The front cover closes a gear pump and hangs it on a power take-off by an SAE J744 127-4 flange (127 mm pilot, screws on a 114.5 mm square), centred on the drive shaft, with its face 82 mm from the pump's joint face. From that joint, midway between the shafts, the drive shaft passes at x = −26 and the idler ends at x = +26, 31 mm in; both run in bushes 39 x 30 mm, loaded with 27 kN toward the inlet (+y). Round the drive shaft sit a 52 x 7 mm seal, 44 mm up, and a 72 x 19 mm ball bearing, 61.5 mm up, which passes on 4 kN of thrust either way. Four M16 bolts on a 90 mm square enter 23.5 mm; 8 mm dowels stand out at x = ±68.5, y = 6. Leak oil returns to the inlet at x = 0, y = 26; from the idler's end it flows back through the idler, which has an 8 mm bore right through. Pressure reaches 200 bar inside a 122 x 70 mm oval; 3,000 a year.

Flange, neck and bolt bosses come as one ductile iron casting, made on its side round a core. The flange side is turned, so pilot, bearing seat and seal seat share one axis.

The neck is 90 mm across and leaves 9 mm round the ball bearing, which sits between a shoulder and a circlip. The bolt bosses are 28 mm high, enough for 23.5 mm of thread. A 10 mm rib ties the idler's boss to the flange.

The pump's body lies behind the two mounting screws on the idler side, with under 40 mm between boss and flange. Their holes are therefore slots, open to the corners, and the screws slide in sideways.

A 5 mm drain joins the drive bore to the inlet, which keeps the shaft seal at suction pressure. The pilot is 6 mm high, short of the standard's 12.7.

The model, in build123d:

```python
"""Front cover."""

from math import cos, radians, sin, tan
from build123d import *

CENTRES = 52
DRIVE_X, IDLER_X = -CENTRES / 2, CENTRES / 2
HALF, CORNER_R, LOBE_X, CREASE, CREASE_R = 62, 17, 77, (63, 38), 6
DRAFT, EDGE_R, BLEND_R = 1, 2, 2.5
BOLT_PITCH, BOLT_D = 90, 16
SHELF_H, SHELF_R, BOSS_H, IDLER_BOSS_H, FLANGE_H = 17, 3, 28, 41, 82
FLANGE_W, FLANGE_T, FLANGE_R, MOUNT_PITCH, MOUNT_D = 143, 15, 5, 114.5, 14.25
PILOT_D, PILOT_H, PILOT_R, MOUTH_CHAMFER = 126.97, 6, 0.8, 1  # 127 h8
NECK_D, IDLER_BOSS_D, DRAIN_BOSS, BOSS_R = 90, 62, (84, 36), 5
RIB_T, RIB_FOOT, RIB_TOP, SCALLOP_D, SCALLOP_H, IDLER_STEP_X = 10, 49, 34, 18, 44, 66
COVER_H = FLANGE_H + PILOT_H
SEAL_D, SEAL_W, SEAL_Z, LEAK_ROOM_D, LEAK_ROOM_Z, SUPPORT_T = 52, 7, 44, 46, 36, 2
BEARING_D = 72
BEARING_W = 19
BEARING_Z = 61.5
SHOULDER_D, SHOULDER_H, SUPPORT_PLAY, CLIP_PLAY = 64, 1.5, 0.3, 0.03
SEAL_GROOVE = (55, 2.15)
BEARING_GROOVE = (75, 2.65)
BEARING_CLIP = (2.5, 6.4, 7.8, 3, 9.6)
SEAL_CLIP_Z, BEARING_CLIP_Z = SEAL_Z + SEAL_W + SUPPORT_T + SUPPORT_PLAY, BEARING_Z + BEARING_W + CLIP_PLAY
BEARING_GROOVE_Z = BEARING_CLIP_Z + BEARING_CLIP[0] - BEARING_GROOVE[1]
BUSH_D = 39
BUSH_SINK = 0.5
BUSH_BORE_DEPTH = 37
DOWEL_DEPTH = 13
DOWEL_PRESS_D = 7.98
DOWELS = [(side * 68.5, 6) for side in (-1, 1)]  # off the centre line, so that no casting fits with inlet and outlet swapped
DRAIN_D, DRAIN_Y, DRAIN_L, DRAIN_SLANT, DRAIN_MOUTH_D, DRILL_POINT = 5, 26, 40, 28, 10, 0.3
UP = (Align.CENTER, Align.CENTER, Align.MIN)
DOWN = (Align.CENTER, Align.CENTER, Align.MAX)
FLIP = Rot(0, 180, 0)


def turned(points):
    """A body of revolution about z, from the (radius, z) corners of its section."""
    with BuildPart() as body:
        with BuildSketch(Plane.XZ):
            Polygon(*points, align=None)
        revolve(axis=Axis.Z)
    return body.part


def outline():
    """The stack's section: four bolt corners, and a lobe round each gear."""
    x, y = CREASE
    with BuildSketch() as section:
        with BuildLine():
            Polyline((x, -y), (HALF, -HALF), (0, -HALF), (0, HALF), (HALF, HALF), (x, y))
            ThreePointArc((x, y), (LOBE_X, 0), (x, -y))
        make_face()
        mirror(about=Plane.YZ)
        fillet(section.vertices().filter_by(lambda v: abs(abs(v.Y) - y) < 0.1), CREASE_R)
        fillet(section.vertices().filter_by(lambda v: abs(v.Y) > HALF - 0.1), CORNER_R)
    return section.sketch


def drain(x):
    """The plane at the mouth of the drilling from the inlet to the bush bore at x, on a joint face that looks up."""
    lean = Vector(-x, DRAIN_Y).normalized() * sin(radians(DRAIN_SLANT))
    return Plane((0, DRAIN_Y, 0), z_dir=(lean.X, lean.Y, cos(radians(DRAIN_SLANT))))


def joint_holes(*drained):
    """Bush bores, dowel holes and drains under a joint face at z = 0."""
    with BuildPart() as holes:
        with GridLocations(CENTRES, 0, 2, 1):
            Cylinder(BUSH_D / 2, BUSH_BORE_DEPTH, rotation=(0, 0, -90), align=DOWN)
            Cone(BUSH_D / 2, BUSH_D / 2 + BUSH_SINK, BUSH_SINK, rotation=(0, 0, -90), align=DOWN)
        with Locations(DOWELS):
            Cylinder(DOWEL_PRESS_D / 2, DOWEL_DEPTH, align=DOWN)
        for x in drained:
            with Locations(drain(x)):
                add(turned([(0, 0), (DRAIN_D / 2, 0), (DRAIN_D / 2, -DRAIN_L), (0, -DRAIN_L - DRILL_POINT * DRAIN_D)]))
        if drained:
            with Locations((0, DRAIN_Y)):
                Cone(0, DRAIN_MOUTH_D / 2, DRILL_POINT * DRAIN_MOUTH_D, align=DOWN)
    return holes.part


def roof(z, slope=DRAFT):
    """A cast face at height z on the front wall, drafted toward the parting at y = 0."""
    return Plane((0, -HALF, z)).rotated((slope, 0, 0))


def front_casting():
    """The front cover's outside: bolt bosses, neck, idler boss, rib and flange."""
    under = FLANGE_H - FLANGE_T
    with BuildPart() as shelf:
        with BuildSketch():
            Rectangle(2 * HALF, 3 * HALF)
            with GridLocations(2 * BOLT_PITCH, 0, 2, 1):
                RectangleRounded(BOLT_PITCH + 2 * CORNER_R, 2 * (HALF + SHELF_R), CORNER_R, mode=Mode.SUBTRACT)
            with Locations(Location((IDLER_STEP_X, 0), -DRAFT)):
                Rectangle(HALF, 3 * HALF, align=(Align.MIN, Align.CENTER))
        extrude(amount=under)
        split(bisect_by=roof(SHELF_H), keep=Keep.TOP)
        floor = shelf.faces().sort_by(Axis.Z)[:2]
        fillet(floor.edges().filter_by_position(Axis.Y, -HALF - CREASE_R, HALF + CREASE_R), SHELF_R)
    with BuildPart() as base:
        extrude(outline(), under)
        split(bisect_by=roof(BOSS_H), keep=Keep.BOTTOM)
        add(shelf.part, mode=Mode.SUBTRACT)
        fillet({*base.edges(Select.NEW), *base.faces().sort_by(Axis.Z)[-2:].edges()}, EDGE_R)
    with BuildPart() as boss:
        with BuildSketch():
            with Locations(Location((IDLER_X, 0), 180)):
                Circle(IDLER_BOSS_D / 2)
            SlotOverall(*DRAIN_BOSS, rotation=90)
            fillet(vertices().filter_by(lambda v: v.X > 0), BOSS_R)
        extrude(amount=under)
        split(bisect_by=roof(IDLER_BOSS_H), keep=Keep.BOTTOM)
        fillet(boss.faces().sort_by(Axis.Z)[-1].edges(), BOSS_R)
        with Locations((DRIVE_X, 0)):
            Cylinder(NECK_D / 2, FLANGE_H, align=UP)
        fillet(boss.edges(Select.NEW).filter_by(lambda e: e.center().Z > 1), BLEND_R)
    with BuildPart() as flange:
        with BuildSketch(Plane((DRIVE_X, 0, FLANGE_H))):
            h, ridge = FLANGE_W / 2, FLANGE_W / 2 * (1 + tan(radians(DRAFT)))
            Polygon((-h, -h), (h, -h), (ridge, 0), (h, h), (-h, h), (-ridge, 0), align=None)
            fillet(vertices().filter_by(lambda v: abs(v.Y) > 1), FLANGE_R)
        extrude(amount=-2 * FLANGE_T)
        split(bisect_by=roof(under, -DRAFT), keep=Keep.TOP)
        fillet(flange.faces().sort_by(Axis.Z)[0].edges(), EDGE_R / 2)
    with BuildPart() as rib:
        with BuildSketch(Plane.XZ):
            Polygon((0, IDLER_BOSS_H), (RIB_FOOT, IDLER_BOSS_H), (RIB_TOP, under), (0, under), align=None)
        extrude(amount=RIB_T / 2, both=True)
        fillet(rib.edges().filter_by(Plane.XZ).sort_by(Axis.X)[-2:], BLEND_R)
    with BuildPart() as scallop:
        with Locations((-BOLT_PITCH / 2, -BOLT_PITCH / 2)):
            Cylinder(SCALLOP_D / 2, under, rotation=(0, 0, -90), align=UP)
        split(bisect_by=roof(SCALLOP_H, -DRAFT), keep=Keep.BOTTOM)
        fillet(scallop.faces().sort_by(Axis.Z)[-1].edges(), BLEND_R)
        split(bisect_by=roof(BOSS_H), keep=Keep.TOP)
    with BuildPart() as casting:
        add(base.part)
        add(boss.part)
        fillet(casting.edges(Select.NEW).filter_by(lambda e: e.center().Z > 1), BLEND_R)
        add(flange.part)
        fillet(casting.edges(Select.NEW).filter_by(lambda e: e.center().Z < under), BLEND_R)
        add(rib.part)
        fillet(casting.edges(Select.NEW), EDGE_R)
        add(scallop.part, mode=Mode.SUBTRACT)  # the tap runs out beside the neck
        split(bisect_by=Plane.XZ)
        mirror(about=Plane.XZ)
    return casting.part


def mount_slots():
    """The body stands behind the idler side's two screws, so their holes open to the corners."""
    with BuildSketch() as slots:
        for side in (-1, 1):
            inner = Vector(DRIVE_X + MOUNT_PITCH / 2, side * MOUNT_PITCH / 2)
            SlotCenterPoint(inner + Vector(1, side) * MOUNT_D, inner, MOUNT_D)
    return slots.sketch


with BuildPart() as cover:
    add(front_casting())
    with Locations((DRIVE_X, 0, FLANGE_H)):
        Cylinder(PILOT_D / 2, PILOT_H, align=UP)
    fillet(cover.edges(Select.LAST).filter_by(GeomType.CIRCLE).sort_by(Axis.Z)[0], PILOT_R)
    for d, z in ((BUSH_D, 0), (LEAK_ROOM_D, LEAK_ROOM_Z), (SEAL_D, SEAL_Z),
                 (SHOULDER_D, BEARING_Z - SHOULDER_H), (BEARING_D, BEARING_Z)):
        with Locations((DRIVE_X, 0, z)):
            Cylinder(d / 2, COVER_H, rotation=(0, 0, -90), align=UP, mode=Mode.SUBTRACT)
    chamfer(cover.faces().sort_by(Axis.Z)[-1].edges(), MOUTH_CHAMFER)
    with Locations((DRIVE_X, 0, BEARING_Z - SHOULDER_H)):
        Cone(SEAL_D / 2, (SEAL_D + MOUTH_CHAMFER) / 2, SHOULDER_H, align=DOWN, mode=Mode.SUBTRACT)  # the seal's lead-in
    for (d, w), z in ((SEAL_GROOVE, SEAL_CLIP_Z), (BEARING_GROOVE, BEARING_GROOVE_Z)):
        with Locations((DRIVE_X, 0, z)):
            Cylinder(d / 2, w, align=UP, mode=Mode.SUBTRACT)
    with BuildSketch(Plane.XY.offset(FLANGE_H)):
        add(mount_slots())
        with Locations((DRIVE_X - MOUNT_PITCH / 2, 0)), GridLocations(0, MOUNT_PITCH, 1, 2):
            Circle(MOUNT_D / 2)
    extrude(amount=-FLANGE_T - 1, mode=Mode.SUBTRACT)
    chamfer(cover.edges(Select.NEW).group_by(Axis.Z)[-1], MOUTH_CHAMFER / 2)
    add(FLIP * joint_holes(-DRIVE_X), mode=Mode.SUBTRACT)
    with GridLocations(BOLT_PITCH, BOLT_PITCH, 2, 2):
        Cylinder(BOLT_D / 2, BOSS_H + 1, align=UP, mode=Mode.SUBTRACT)

result = cover.part
```
